When a 160 A switch opens, its arc has to be drawn away from the contacts, split and cooled; this plate does that, three to a pole. It slides into a plastic holder whose facing grooves are 15.4 mm long and taper toward their closed end, from 20.5 to 20.2 mm apart at their bottoms and from 1.4 to 1.1 mm in width. From the open end of the grooves a 6 mm thick fuse blade sweeps through, centred between them, and reaches 6.5 mm in; it must never touch the plate. The plate sees short bursts of arc heat and otherwise indoor air. Nine go into each switch, 450,000 a year.

Only a magnetic metal pulls the arc toward itself, so the plate is mild steel, DC01. At 450,000 a year it is blanked in one stroke from 1 mm strip, tumbled so that no burr catches in the grooves, and blackened against rust.

It measures 20 x 15.4 mm and fills the grooves with 0.25 mm to spare on each side at the mouth and 0.1 mm at the closed end. A notch 9 mm wide and 9.7 mm deep lets the blade through, with 1.5 mm free at each side and about 3 mm at its end. The notch also does the magnetic work: steel on three sides of the arc draws it toward the closed end.

The legs beside the notch are 5.5 mm wide and the bridge behind it is 5.7 mm, several times the thickness, so the blank stays flat. The notch ends in 4 mm radii, and the outer corners are rounded to 0.5 mm.

The part in CadQuery (millimetres):

```python
"""Arc plate."""

import cadquery as cq

ARC_W, ARC_L, ARC_T = 20, 15.4, 1
ARC_SIDE = [(4.5, 9.7), (4.5, 0), (ARC_W / 2, 0), (ARC_W / 2, ARC_L)]
ARC_PLATE = ARC_SIDE + [(-x, y) for x, y in reversed(ARC_SIDE)]

plate = (
    cq.Workplane("XY")
    .polyline(ARC_PLATE)
    .close()
    .extrude(ARC_T)
    .edges("|Z")
    .edges("not(<Y or >Y)")
    .fillet(4)
    .edges("|Z")
    .edges("<Y or >Y")
    .fillet(0.5)
)

result = plate
```
